Two of these hold a battery box's lid shut against its rubber seal, so 400,000 a year. Measure from the pivot axis at mid-width: x toward the box, z up, mm.

The lid carries the pivot in two claws 11.9 apart, 23.5 over their outer faces, with 4.2 bores and 3.6 mouths opening upward. The latch snaps in from above.

The box has a catch, a bead of 0.8 radius along y, centred at x 2, z -9.7. The latch must draw the lid down onto it and click home. Its steady pull is then 19 N, for months, outdoors. A thumb must open it with 25 N or less.

Room when shut: box wall at x 5.1, flange edge at x 3 between z -7 and -0.8, ground at z -21. While the lid comes down the latch hangs free and must ride out over the flange by itself.

The latch has to spring at every closing and then carry load for months, which suits acetal. It is injection moulded as one profile drawn along the pins, so the barb is no undercut.

The blade is 11.5 mm wide and 1.8 mm thick. The catch pulls 2.6 mm off its middle, which gives 19 x 2.6 / 6.2 = 8 MPa in bending. The straight pull adds 19 / 20.7 = 0.9 MPa, so the inner face carries 9 MPa. The inner knee has a 0.8 mm radius, since the snap strains it most.

The nose bears flat under the bead. A barb 0.65 mm high with a 45° flank stands behind it, and a sloping tip leads it in. The blade runs on below the nose into a tab that flares to 5.5 mm outside the pivot axis, where a thumb pulls at a longer lever than the catch.

A curved fin 1.2 mm thick joins nose and tab. It rides on the flange's edge and steers the hanging latch outward. The 4 mm pins fill the claws' full width.

The model, in CadQuery:

```python
"""Latch."""

import math

import cadquery as cq

rib_draft = 0.5
station_l = 23.5
axis_x = 30
latch_z = 21
latch_pin_d, latch_barrel_d, latch_w = 4, 4.4, 11.5
catch_x, catch_z, catch_r = -28, 11.3, 0.8  # centre of the bead under the flange, from the box's middle and the ground; the pivot is at -axis_x, latch_z
blade_x, blade_t, knee_r = -0.6, 1.8, 0.8
barb_h, barb_angle, nose_x, nose_t, nose_drop = 0.65, 45, 4.8, 1.6, 0.4
skid_t, skid_r = 1.2, 18  # a fin under the nose, on which a hanging latch rides out over the body's rim
tab_x, tab_z, tab_land = -5.5, -18, 1.5

bead_x, seat = catch_x + axis_x, catch_z - catch_r - latch_z
inner, outer, sole = blade_x + blade_t / 2, blade_x - blade_t / 2, seat - nose_t
ramp = bead_x + catch_r * math.tan(math.radians(barb_angle / 2))
barb = (ramp + barb_h / math.tan(math.radians(barb_angle)), seat + barb_h)
chin, toe = (nose_x, seat - 0.4), (tab_x + tab_land, tab_z)

# blade, nose with barb and lead-in, flared thumb tab
barrel_r = latch_barrel_d / 2
corners = [
    (inner, -math.sqrt(barrel_r**2 - inner**2)), (inner, seat), (ramp, seat), barb,
    (nose_x, barb[1] - nose_drop), chin, (nose_x - 1, sole),
    (blade_x, sole), toe, (tab_x, tab_z), (tab_x, tab_z + 0.9), (outer, seat - 0.3),
    (outer, -math.sqrt(barrel_r**2 - outer**2))]
outline = (
    cq.Workplane("XY")
    .moveTo(0, barrel_r)
    .threePointArc((barrel_r, 0), corners[0])
    .polyline(corners[1:], includeCurrent=True)
    .threePointArc((-barrel_r, 0), (0, barrel_r))
    .close()
)
knee = cq.selectors.NearestToPointSelector((inner, seat, 0))
tips = cq.selectors.BoxSelector((tab_x - 1, tab_z - 1, -1), (nose_x + 1, barb[1] + 0.1, 1))
neck = cq.selectors.BoxSelector((-barrel_r, -barrel_r, -1), (barrel_r, -barrel_r / 2, 1))
profile = (
    cq.Sketch()
    .face(outline.val())
    .vertices(tips - knee).fillet(0.4).reset()
    .vertices(knee).fillet(knee_r).reset()
    .vertices(neck).fillet(0.8).reset()
)
latch = cq.Workplane("XZ").placeSketch(profile).extrude(latch_w / 2, taper=rib_draft)

# skid
nose, tab = (chin[0] - 0.1, chin[1]), (toe[0] - 0.4, toe[1] + 0.1)
skid = (
    cq.Workplane("XZ")
    .moveTo(*nose)
    .radiusArc(tab, skid_r)
    .lineTo(blade_x, chin[1])
    .close()
    .extrude(skid_t / 2)
)

pin = (
    cq.Workplane("XZ")
    .workplane(offset=latch_w / 2)
    .circle(latch_pin_d / 2)
    .extrude((station_l - latch_w) / 2, taper=rib_draft)
)

result = latch.union(skid).union(pin).mirror("XZ", union=True)
```
